Behind each four-outlet block of a power strip, an insulating piece supports the contact bars and screens live parts. In mm, x and y run from the block's centre; z is 0 at its flange.

- Outlets: x −39.5, −14, 11.5, 37.
- Bar backs at z −18.4: earth along y 0, neutral along y 4.55 to 10.55, line at y −7 behind each outlet.
- Bar legs, 0.8 thick, run down past the piece's ends: neutral at x −51, earth at x 51.
- Ribs between the poles end at z −20.6.
- Relay board at z −29.6, on screw posts 6 thick at x −24.5 and 26.5, y −8.5 and 14.
- Line tails, 5.2 × 0.8, pass at y −10.4, centred 2.6 before each outlet.
- Light pipes, 5.6 × 2, pass at y 19.6, 8.5 beyond each outlet.
- Housing screws reach in to y 20.4.
- Open 4 mm holes in the metal sides, at z −22.5, must not face live parts. They lie at x −3.15 and 52.85 on one block, −37.35 and 18.65 on another.
- Push on a plug: 100 N. Flame-retardant.
- 60,000 a year.

The piece insulates and takes compression, so it is moulded in flame-retardant polycarbonate. The mould parts at the deck's upper side.

A 1.6 mm deck lies 0.15 mm behind the ribs. Ridges 1.2 mm wide rise from it to within 0.15 mm of the bars, so a pushed contact is backed almost at once. Four sleeves carry the push on. They fit round the screw posts and stand on the board, which puts the force beside the screws and not in the middle of the board.

Along both sides run walls 1.45 mm thick, from z −18.15 to −26.85. The side holes span z −20.5 to −24.5, so the walls cover those at x −37.35, −3.15 and 18.65, with over 2 mm to spare above and below. The hole at x 52.85 lies past the walls' end, at 49.7, and faces only the earth leg; the next block's neutral leg stands over 9 mm further along.

Slots let the line tails through with 0.15 mm a side, and open notches pass the light pipes. The deck ends at y 19.6, 0.8 mm short of the housing screws. How far it bends under 100 N is to be tested.

CAD program (FreeCAD, mm):

```python
"""Contact cover. Stands on the relay board round the posts and takes a plug's push on the bars. Its walls shut off the side mounting holes from bare metal."""

import math

import FreeCAD as App
import Part
from FreeCAD import Vector

DRAFT = 0.5
ROOT_R = 0.4
FLANGE = (109, 44.6, 2)
OUTLET_PITCH, OUTLET_SHIFT = 25.5, -1.25
STATIONS = [(k - 1.5) * OUTLET_PITCH for k in range(4)]
OUTLETS = [x + OUTLET_SHIFT for x in STATIONS]  # C13, combination, C13, combination
CORE_H = 18
C14_POLES = 14
RECESS_Z = FLANGE[2] - CORE_H
BLOCK_BACK = RECESS_Z - 1.6
PLAY = 0.15  # a side, where a moulding places another piece
PIPES = [x + 8.5 for x in OUTLETS]
PIPE_Y = 19.6
PIPE_T = 2
PIPE_W = 5.6
RELAY_BOARD_Z = -29.6
POSTS = [(x - 10.5, y) for x in OUTLETS[1::2] for y in (-8.5, 14)]
BARRIER_H = 3
BAR_T = 0.8
FOOT_X = (-5.2, 2.3)
TAIL_X = (-5.2, 0)
TAIL_Y = -3.4
TAIL_L = BLOCK_BACK - RELAY_BOARD_Z
PIN_X = -3
TAILS = [(x + PIN_X, TAIL_Y - C14_POLES / 2) for x in OUTLETS]
COVER_L, COVER_T, COVER_Z, COVER_WALL = 99.4, 1.6, BLOCK_BACK - BARRIER_H - PLAY, (17, PIPE_Y - PIPE_T / 2 - PLAY)
COVER_SKIRT, SLEEVE_D, SLEEVE_BORE = 4.5, 8.6, 6.2

inner, outer = COVER_WALL
ridge = BLOCK_BACK - BAR_T - PLAY - COVER_Z
walls = [(0, s * (inner + outer) / 2) for s in (-1, 1)]


def block(x, y, length, width, z, height):
    """Box centred on x, y that stands on z."""
    return Part.makeBox(length, width, height, Vector(x - length / 2, y - width / 2, z))


def skirt_wall(x, y, length, width):
    """Wall that hangs from the plate and narrows downwards on all four sides."""
    inset = COVER_SKIRT * math.tan(math.radians(DRAFT))
    wall = Part.makeWedge(
        -length / 2, 0, -width / 2, -width / 2 + inset, -length / 2 + inset,
        length / 2, COVER_SKIRT, width / 2, width / 2 - inset, length / 2 - inset,
    )
    wall.rotate(Vector(0, 0, 0), Vector(1, 0, 0), -90)
    wall.translate(Vector(x, y, COVER_Z - COVER_T))
    return wall


bottom = COVER_Z - COVER_T
# the +y edge ends short of the housing screws' tips
plate = block(0, (PIPE_Y - outer) / 2, COVER_L, outer + PIPE_Y, bottom, COVER_T)
slots = [block(x, PIPE_Y + PLAY, PIPE_W + 2 * PLAY, PIPE_T + 4 * PLAY, bottom, COVER_T) for x in PIPES]
slots += [
    block(x + sum(TAIL_X) / 2, TAILS[0][1], TAIL_X[1] - TAIL_X[0] + 2 * PLAY, BAR_T + 2 * PLAY, bottom, COVER_T)
    for x in OUTLETS
]
cover = plate.cut(slots)

barriers = [block(x, y, COVER_L, outer - inner, COVER_Z, BARRIER_H - ROOT_R) for x, y in walls]
ridges = [block(0, y, COVER_L - 2, COVER_T - 0.4, COVER_Z, ridge) for y in (0, C14_POLES / 2)]
ridges += [
    block(x + sum(FOOT_X) / 2, -C14_POLES / 2, FOOT_X[1] - FOOT_X[0], COVER_T - 0.4, COVER_Z, ridge)
    for x in OUTLETS
]

skirt = [skirt_wall(x, y, COVER_L, outer - inner) for x, y in walls]

sleeves = [
    Part.makeCone(SLEEVE_D / 2 - 0.15, SLEEVE_D / 2 - 0.05, COVER_Z - RELAY_BOARD_Z, Vector(x, y, RELAY_BOARD_Z))
    for x, y in POSTS
]
bores = [
    Part.makeCone(SLEEVE_BORE / 2, SLEEVE_BORE / 2 + 0.12, TAIL_L, Vector(x, y, RELAY_BOARD_Z))
    for x, y in POSTS
]

result = cover.multiFuse(barriers + ridges + skirt + sleeves).cut(bores).removeSplitter()
Part.show(result)
```
